- Encloses the place where a painting robot's harness leaves the turret for the upper arm.
- Datum: the turret's upright pad. x is forward of the turning axis, z above the floor, depth outward from the pad.
- M6 threads in the pad, 12 deep: (−190, 229), (−164, 329), (−31, 359), (−31, 229), (124, 230).
- Cable window in the pad: x −162 to −100, z 266 to 328.
- Connector on the pad: x −80 to −36, 64 deep, with its foot from z 248 to 332.
- A 32 mm conduit with an M32 × 1.5 gland starts at x 44, z 309, depth 58. It rises, leaning 18° forward and 27° outward.
- Keep clear: turret disc below z 208; rubber stops from x 143, and above z 376.
- Load: the pull of a flexing conduit.
- Indoors, IP30, under a fabric sleeve. The coats do not burn, and the robot never works in an explosive atmosphere. 200 a year.

The conduit's direction shapes this box. Its roof slopes forward and outward, square to the conduit, so the gland screws straight in and the conduit starts without a kink. A machined 48 mm seat on a low boss takes the gland.

Sand-cast A356 with 6 mm walls gives the sloping, stepped shape from one pattern and one core. A sheet box would need several welded seams and a welded-in thread.

The front lies 88 mm from the pad over the connector, which leaves 18 mm clear inside. The leads run in at the connector's rear end and out at its front end, about 45 mm from the pad. Further forward the box grows to 101 mm deep round the gland, then steps back toward its front end.

The five screws run in solid bosses from the front wall to the joint. Their heads sit in 11 mm counterbores, 30 mm above the pad. Because the bosses are closed all round, no counterbore opens into the cable room. The joint face, screw holes and gland seat are machined, and the rest is painted as cast.

The part in CadQuery (millimetres):

```python
"""Junction box. x and z are the brief's; y is measured from the turning axis, so the pad lies at y = -102 and depth runs toward -y."""

import math
import cadquery as cq

STOCK = 3  # on cast faces that are machined
CLEAR = {3: 3.4, 4: 4.5, 5: 5.5, 6: 6.6, 8: 9, 10: 11, 12: 13.5, 16: 18}

PAD_Y = -102
JUNCTION_UNDER, JUNCTION_WALL, JUNCTION_Y, JUNCTION_NOSE_Y = 216, 6, -190, -203
JUNCTION = [(-203, JUNCTION_UNDER, 14), (-18, JUNCTION_UNDER, 14), (-18, 372, 14), (-112, 372, 30), (-170, 340, 30), (-203, 275, 30)]
JUNCTION_SLOPE, JUNCTION_RIDGE = (0.32, 0.5), 352  # the roof falls along x and toward -y
JUNCTION_SCREWS = [(-190, 229), (-164, 329), (-31, 359), (-31, 229)]
JUNCTION_TOE, JUNCTION_GRIP = (124, 230), 30
GLAND_AT = (44, -160)


def near(y):
    return cq.Workplane("XZ", origin=(0, y, 0))


def outline(y, corners, inset=0.0):
    """A convex polygon of (x, z, radius) corners with its corners rounded, drawn in by inset."""
    points = [cq.Vector(c[0], c[1]) for c in corners]
    bends = []
    for k, p in enumerate(points):
        a = (p - points[k - 1]).normalized()
        b = (points[(k + 1) % len(points)] - p).normalized()
        angle = math.atan2(a.cross(b).z, a.dot(b))
        inward = cq.Vector(-a.y - b.y, a.x + b.x).normalized()
        p = p + inward * (inset / math.cos(angle / 2))
        r = max(corners[k][2] - inset, 1)
        reach = r * math.tan(angle / 2)
        middle = p + inward * (r * (1 / math.cos(angle / 2) - 1))
        bends.append([(q.x, q.y) for q in (p - a * reach, middle, p + b * reach)])
    profile = near(y).moveTo(*bends[0][0])
    for bend, following in zip(bends, bends[1:] + bends[:1]):
        profile = profile.threePointArc(bend[1], bend[2]).lineTo(*following[0])
    return profile.close().val()


def lofted(sections, edge):
    """A loft through sections; edge rounds the rim of the last one."""
    solid = cq.Solid.makeLoft(sections, True)
    return cq.Workplane(obj=solid).faces("<Y").edges().fillet(edge)


def junction_roof(x, y):
    return JUNCTION_RIDGE - JUNCTION_SLOPE[0] * x - JUNCTION_SLOPE[1] * (PAD_Y - y)


def wedge(x0, x1, y, lift=0):
    """A section of the junction box's sloping part."""
    return [(x0, JUNCTION_UNDER + lift, 12), (x1, JUNCTION_UNDER + lift, 12), (x1, junction_roof(x1, y), 12), (x0, junction_roof(x0, y), 12)]


def gland_plane():
    x, y = GLAND_AT
    return cq.Plane((x, y, junction_roof(x, y)), (1, 0, -JUNCTION_SLOPE[0]), (JUNCTION_SLOPE[0], -JUNCTION_SLOPE[1], 1))


def junction_shape(start, inset):
    edge = 6 - inset / 2
    body = lofted([outline(start, JUNCTION, inset), outline(JUNCTION_Y + inset, JUNCTION, inset + 3)], edge)
    nose = lofted([outline(y, wedge(-45 + lean, 96 - 5 * lean, y, lean), inset * 1.1) for y, lean in ((start, 0), (JUNCTION_NOSE_Y + inset, 4))], edge)
    toe = lofted([outline(y, wedge(40, 138 - lean, y, lean), inset * 1.1 + 1) for y, lean in ((start, 0), (-162 + inset, 2))], edge)
    return body.union(nose).union(toe)


def junction_skin():
    plane = gland_plane()
    boss = cq.Solid.makeCone(27, 23.5, 3.6, plane.toWorldCoords((0, 0, -2)), plane.zDir)
    return junction_shape(PAD_Y + STOCK, 0).union(cq.Workplane(obj=boss))


def junction_core():
    rim = PAD_Y + STOCK
    post = cq.Solid.makeCone(21 / 2, 25 / 2, rim + 2 - JUNCTION_NOSE_Y)
    posts = near(rim + 2).pushPoints([*JUNCTION_SCREWS, JUNCTION_TOE]).eachpoint(lambda loc: post.moved(loc), True)
    return junction_shape(rim + 1, JUNCTION_WALL).cut(posts)


junction = junction_skin().cut(junction_core())

# joint face
junction = junction.cut(near(PAD_Y).rect(2600, 2600).extrude(-30))

# screw holes
screws = [*JUNCTION_SCREWS, JUNCTION_TOE]
junction = junction.cut(near(PAD_Y).pushPoints(screws).circle(CLEAR[6] / 2).extrude(JUNCTION_GRIP))

# screw seats
junction = junction.cut(near(PAD_Y - JUNCTION_GRIP).pushPoints(screws).circle(11 / 2).extrude(72))

# gland thread, at its major diameter, and its spotface
junction = junction.cut(cq.Workplane(gland_plane()).circle(48 / 2).extrude(3))
junction = junction.cut(cq.Workplane(gland_plane()).circle(32 / 2).extrude(-8))

result = junction
```
